A small toy gearbox needs a 3:1 idler, used in both its first and second stages, on both sides of the car: 800,000 a year.

It turns freely on a fixed steel pin of 1 mm. A 9-tooth pinion, module 0.3, 20°, shifted by +0.6, drives it at 5.45 mm centres. It drives in turn a 27-tooth wheel at 5.45 mm or a 28-tooth wheel at 5.60 mm, both shifted by −0.6.

Heights from its underside, in mm: the driving pinion covers at least −0.3 to 1.7. The driven wheel's underside is at 1.9, and that wheel is 1.4 or 1.9 thick. Fixed stops lie at −0.1 and 3.7.

First stage: 5,330 rpm. Second stage: 3 N at the output teeth when the motor stalls. Greased, indoors, and it should be quiet.

The drives fix the counts: 27 teeth in, 9 out. Nylon 6 is quiet, takes the knocks of a blocked wheel and runs greased on steel, with 0.08 mm of play in its bore. Both gears are moulded as one, from wire-cut cavities.

Nine plain teeth would be undercut, since 20° needs a shift of about 0.47 module. To suit their mates, this pinion has +0.6 and the wheel −0.6, which leaves the centres unchanged. The pinion keeps 0.54 mm of wall round the bore.

The wheel is 1.4 mm thick, 0.5 mm short of the next one's underside, so a gate mark there can't rub. The gate itself lies in a groove 0.3 mm deep in the underside, off teeth and thrust faces. The pinion rises to 3.6 mm. At stall, 3 N over 1.7 mm of face is 1.8 N/mm, or about 17 MPa at the tooth root.

CAD program (CadQuery, mm):

```python
"""Compound gear."""

import math
import cadquery as cq

MODULE = 0.3
PINION_TEETH = 9
WHEEL_TEETH = 27
PINION_FORM, WHEEL_FORM = (0.6, 1.5, 0.9), (-0.6, 0.8, 1.6)  # in modules: profile shift, tip over and root under the pitch circle
TOOTH_THINNING = 0.01
GATE_R, GATE_WELL = 2.6, (1.2, 0.3)  # the gears' pin gates lie sunk, off teeth and thrust faces: width and depth of the recess
FACE = 1.4
PINION_FACE = 2.2
PIN_BORE = 1.08


def toward(start, length, angle):
    return start[0] + length * math.cos(math.radians(angle)), start[1] + length * math.sin(math.radians(angle))


def teeth(count):
    """An involute gear's outline, 20 degrees, with a tooth on +x."""
    shift, addendum, dedendum = PINION_FORM if count == PINION_TEETH else WHEEL_FORM
    pitch, pressure = MODULE * count / 2, math.radians(20)
    base, tip, root = pitch * math.cos(pressure), pitch + MODULE * addendum, pitch - MODULE * dedendum
    thick = MODULE * (math.pi / 2 + 2 * shift * math.tan(pressure)) - TOOTH_THINNING

    def half(r):
        roll = math.acos(min(1, base / r))
        return math.degrees(thick / (2 * pitch) + math.tan(pressure) - pressure - math.tan(roll) + roll)

    flank = [max(base, root + 0.05) + (tip - max(base, root + 0.05)) * k for k in (0, 0.4, 1)]
    foot = half(flank[0])
    outline = cq.Workplane("XY").moveTo(*toward((0, 0), root, -foot))
    for k in range(count):
        at = lambda r, angle: toward((0, 0), r, 360 / count * k + angle)
        outline = (
            outline.lineTo(*at(flank[0], -foot))
            .threePointArc(*(at(r, -half(r)) for r in flank[1:]))
            .lineTo(*at(tip, half(tip)))
            .threePointArc(*(at(r, half(r)) for r in flank[1::-1]))
            .lineTo(*at(root, foot))
        )
        if k < count - 1:
            outline = outline.lineTo(*at(root, 360 / count - foot))
    return outline.close()


def gate_groove():
    """A ring-shaped recess in a wheel's underside."""
    half, depth = GATE_WELL[0] / 2, GATE_WELL[1]
    return (
        cq.Workplane("XZ")
        .polyline([(GATE_R - half, 0), (GATE_R + half, 0), (GATE_R + half - 0.15, depth), (GATE_R - half + 0.15, depth)])
        .close()
        .revolve(360, (0, 0, 0), (0, 1, 0))
    )


result = (
    teeth(WHEEL_TEETH).extrude(FACE)
    .union(teeth(PINION_TEETH).extrude(FACE + PINION_FACE))
    .faces("<Z").workplane(origin=(0, 0, 0))
    .hole(PIN_BORE)
    .cut(gate_groove())
)
```
